Above each head of a two-plunger, 414 bar solvent pump, this piece clamps a check-valve cartridge and takes the outlet tube. A third one closes the line filter, whose port and insert have the same sizes, so the yearly need is 900.

Heights are from the plunger's axis. The head is tapped M12 × 1 from 16 down to 6.5 mm; an 11 mm bore goes on to 4.8. A 6.5 mm recess in that floor, down to 4 mm, centres the cartridge, which is 6.35 mm in diameter and 10 long and seals on both ends. A bar covers the head up to 23 mm, with a 13 mm hole for this piece. The outlet is a ready-bent 1/16 in tube that ends at 28 mm, in a standard 10-32 coned fitting 12 mm deep.

It is wetted by water, organic solvents and dilute acids, and comes off with a spanner for valve changes.

A round piece with a spanner grip, 900 times a year, is lathe work from hexagon bar: 316, 12.7 mm across flats, polished and passivated.

The tube's end at 28 mm plus the 12 mm port puts the top at 40 mm. The hexagon takes the upper 9 mm, so a spanner works 8 mm clear of the bar. Below it the M12 thread passes the bar's 13 mm hole and engages 8.5 mm of the head.

The nose has a 6.4 mm bore that drops over the cartridge and bears on its top at 14 mm. It ends at 5.3 mm, half a millimetre above the port's floor, so the whole clamping force goes through the cartridge's seals. Pressure over the 6.5 mm recess pushes back with about 1.4 kN.

The passage is 2 mm wide, which is easy to drill. Only the last 3 mm narrow to 1.3 mm, to stop the 1.6 mm tube.

The model, in CadQuery:

```python
"""Outlet housing."""

from math import cos, radians, tan
import cadquery as cq

LEAD_IN = 0.5
VALVE_D, VALVE_AF, HEX_FROM, HEX_TO = 12, 12.7, 31, 40  # M12 x 1; heights above the plunger
VALVE_NOSE = 5.3
VALVE_THREAD = 7.5
RELIEF_D = 10.6
RELIEF_L = 2
CARTRIDGE_Z = 4
CARTRIDGE_D = 6.35
CARTRIDGE_L = 10
SEAT_BORE = 2
CONE_THREAD = 4.83
CONE_TAPPED = 6
CONE_DRILL = 4.05
CONE_FROM = 7.2
CONE_POCKET = 1.65
CONE_DEPTH = 12
CONE_ANGLE = 40  # of the standard port and its ferrule
FINE_BORE = 1.3
TUBE_STOP_L = 3


def barrel(d, z0, z1):
    """A cylinder along z from z0 to z1."""
    return cq.Workplane("XY", origin=(0, 0, z0)).circle(d / 2).extrude(z1 - z0)


def turned(points):
    """A solid of revolution about z, from (radius, z) points."""
    return cq.Workplane("XZ").polyline(points).close().revolve(360, (0, 0), (0, 1))


def hexagon(af, z0, z1):
    """A hexagon whose corners are chamfered at 45 degrees."""
    prism = cq.Workplane("XY", origin=(0, 0, z0)).polygon(6, af / cos(radians(30))).extrude(z1 - z0)
    return prism.intersect(
        turned([(0, z0), (0.49 * af, z0), (0.6 * af, z0 + 0.11 * af), (0.6 * af, z1 - 0.11 * af), (0.49 * af, z1), (0, z1)])
    )


def cone_z(d):
    """Where the cone of a 10-32 port has that diameter."""
    return -CONE_FROM - (CONE_DRILL - d) / 2 / tan(radians(CONE_ANGLE / 2))


def coned_port(passage):
    """10-32 port for 1/16 in tube, down from the origin, with a passage below it."""
    return turned([
        (0, 0),
        (CONE_THREAD / 2, 0),
        (CONE_THREAD / 2, -CONE_TAPPED),
        (CONE_DRILL / 2, -CONE_TAPPED),
        (CONE_DRILL / 2, -CONE_FROM),
        (CONE_POCKET / 2, cone_z(CONE_POCKET)),
        (CONE_POCKET / 2, -CONE_DEPTH),
        (FINE_BORE / 2, -CONE_DEPTH),
        (FINE_BORE / 2, -CONE_DEPTH - passage),
        (0, -CONE_DEPTH - passage),
    ])


bore_r = (CARTRIDGE_D + 0.05) / 2
bore_end = CARTRIDGE_Z + CARTRIDGE_L
seat_end = HEX_TO - CONE_DEPTH - TUBE_STOP_L

cartridge_bore = turned([
    (0, VALVE_NOSE),
    (bore_r + LEAD_IN, VALVE_NOSE),
    (bore_r, VALVE_NOSE + LEAD_IN),
    (bore_r, bore_end),
    (SEAT_BORE / 2, bore_end),
    (SEAT_BORE / 2, seat_end),
    (0, seat_end),
])

housing = (
    barrel(VALVE_D, VALVE_THREAD, HEX_FROM - RELIEF_L)
    .faces("|Z").edges().chamfer(0.69)
    .union(barrel(RELIEF_D, VALVE_NOSE, HEX_FROM))
    .union(hexagon(VALVE_AF, HEX_FROM, HEX_TO))
    .cut(cartridge_bore)
    .cut(coned_port(TUBE_STOP_L).translate((0, 0, HEX_TO)))
)

result = housing
```
